A robot's base has a hand hole, 170 wide and 100 high, through which its cable loop is laid and renewed; this part closes the hole, while the cable bundle, 43 mm across in its clamp, still passes out. From the hole's centre, the base offers M5 threads at (±92, ±44) on a flat pad that reaches 102 to each side, 78 up and 60 down. A cable clamp, 94 wide and 68 high, is screwed on from outside with four M5 screws at (±39, ±26) round a point 16 below the centre, and it passes the pull of the moving cables into this part. The part must come off with the cables in place, it stands behind an outer box, and 300 are needed a year.

Removing the hatch without unplugging cables means that their opening cannot be a closed window. The slot is 48 mm wide, starts 8 mm above the centre and runs out through the lower edge, so the hatch lifts off the bundle. The clamp covers the slot down to the lower edge of the hand hole. Under the clamp's edge a gap 48 mm wide and as deep as the plate, 5 mm, stays open into the outer box, so the hole is not fully closed. A strip of sponge rubber, 50 mm long, 8 high and 10 thick, must be stuck to the pad in the slot's end once the clamp is on, pressed up against the clamp's edge.

The plate is 200 × 112 mm and overlaps the hole by 15 mm at each side and 6 mm above and below. It is 5 mm S235, laser-cut. That thickness gives the clamp's M5 screws six turns of thread in the plate itself, so no nuts are needed on the inside, where no hand reaches once it is closed. The holes for the base screws are 6 mm, which takes up the scatter between casting and sheet. Powder coating protects it.

The model, in FreeCAD:

```python
"""Hatch. The origin is at the hand hole's centre, on the base's pad; X runs across, Y down and Z outward."""

import FreeCAD as App
import Part
from FreeCAD import Vector

CLEARANCE = {3: 3.4, 4: 4.5, 5: 5.5, 6: 6.6, 8: 9, 10: 11, 12: 13.5}


def corners(length, width):
    return tuple((i * length / 2, j * width / 2) for i, j in ((1, 1), (-1, 1), (-1, -1), (1, -1)))


def slab(x0, x1, y0, y1, z0, z1, radius):
    """A block by its limits, with its upright edges rounded."""
    block = Part.makeBox(x1 - x0, y1 - y0, z1 - z0, Vector(x0, y0, z0))
    upright = [e for e in block.Edges if abs(e.CenterOfMass.z - (z0 + z1) / 2) < 1e-3]
    return block.makeFillet(radius, upright)


def drills(d, spots, depth):
    """Cutters for through holes of one diameter."""
    return [Part.makeCylinder(d / 2, depth + 2, Vector(x, y, -1)) for x, y in spots]


SLOT = 48
GROMMET_SCREWS = corners(52, 78)
HATCH_Z = 78
HATCH, HATCH_SCREWS, WINDOW_Z = (200, 112, 5), corners(184, 88), 62


def flat_plate(size, radius, thick, *holes):
    """A rounded rectangle with groups of holes, each (diameter, spots)."""
    length, width = size
    plate = slab(-length / 2, length / 2, -width / 2, width / 2, 0, thick, radius)
    for d, spots in holes:
        plate = plate.cut(drills(d, spots, thick))
    return plate


# clamp screws, M5, tapped through
HATCH_THREADS = tuple((y, x + HATCH_Z - WINDOW_Z) for x, y in GROMMET_SCREWS)


def hatch_blank():
    """Its window is open to the lower edge, so that it lifts off the harness."""
    plate = flat_plate(HATCH[:2], 6, HATCH[2], (CLEARANCE[5] + 0.5, HATCH_SCREWS))
    window = slab(-SLOT / 2, SLOT / 2, HATCH_Z - WINDOW_Z - SLOT / 2, HATCH[1], -1, HATCH[2] + 1, 6)
    return plate.cut(window)


hatch = hatch_blank().cut(drills(5, HATCH_THREADS, HATCH[2]))

result = hatch
Part.show(result)
```
